The sheet steel housing of a bench machine is lowered over its base and must be held down at the front, with nothing showing outside. This small part does it at two places.

- Housing front: 1.21 mm steel, upright and painted after welding. Its inner face is the datum.
- Base floor: level sheet with a 3.4 mm hole 12 mm behind the datum. The screw comes from below, and there is no access from above.
- Room, from the hole: 18 mm toward the machine's middle, 24 mm outward, 30 mm up from the floor.
- People lift the machine by its housing, which puts up to 35 N on each tab.
- Indoor use, with an occasional spill.
- 400 a year.

A screw from below with no access above needs a thread that is already in place. The tab is an angle of 1.21 mm steel, the same sheet as the housing, so the two spot weld well and are painted together.

One 19 mm leg is welded behind the front, and the other lies on the floor. Its 4.2 mm hole, 12 mm from the outer corner, takes a pressed-in M3 nut.

The width of 16 mm comes from the lifting load. The 35 N act 10.8 mm from the upright leg, and 378 / (16 x 1.21²/6) gives 97 MPa. Mild steel of this grade yields at 140 MPa or more.

The tab is laser cut and bent once. It has no left or right hand.

The model, in FreeCAD:

```python
"""Shell tab."""

import math

import FreeCAD as App
import Part
from FreeCAD import Vector

SKIN = 1.21
CLINCH = {2.5: (4.2, 6.3, 1.5), 3: (4.2, 6.3, 1.5), 4: (5.4, 7.9, 2), 5: (6.4, 8.7, 2)}  # hole, body, height
TAB_W = 16
TAB_LEG = 19
TAB_HOLE = 12


def angle_section(a, b, t):
    """Sheet bent square at a radius of one thickness: legs a along y and b along z from the outer corner."""
    inner = 2 * t - t * math.sqrt(0.5)
    outer = 2 * t - 2 * t * math.sqrt(0.5)
    leg_a = Part.makePolygon([Vector(0, 2 * t, 0), Vector(0, a, 0), Vector(0, a, t), Vector(0, 2 * t, t)])
    inner_bend = Part.Arc(Vector(0, 2 * t, t), Vector(0, inner, inner), Vector(0, t, 2 * t)).toShape()
    leg_b = Part.makePolygon([Vector(0, t, 2 * t), Vector(0, t, b), Vector(0, 0, b), Vector(0, 0, 2 * t)])
    outer_bend = Part.Arc(Vector(0, 0, 2 * t), Vector(0, outer, outer), Vector(0, 2 * t, 0)).toShape()
    return Part.Face(Part.Wire(leg_a.Edges + [inner_bend] + leg_b.Edges + [outer_bend]))


section = angle_section(TAB_LEG, TAB_LEG, SKIN)
tab = section.translated(Vector(-TAB_W / 2, 0, 0)).extrude(Vector(TAB_W, 0, 0))
tab = tab.cut(Part.makeCylinder(CLINCH[3][0] / 2, 3 * SKIN, Vector(0, TAB_HOLE, -SKIN)))

result = tab
Part.show(result)
```
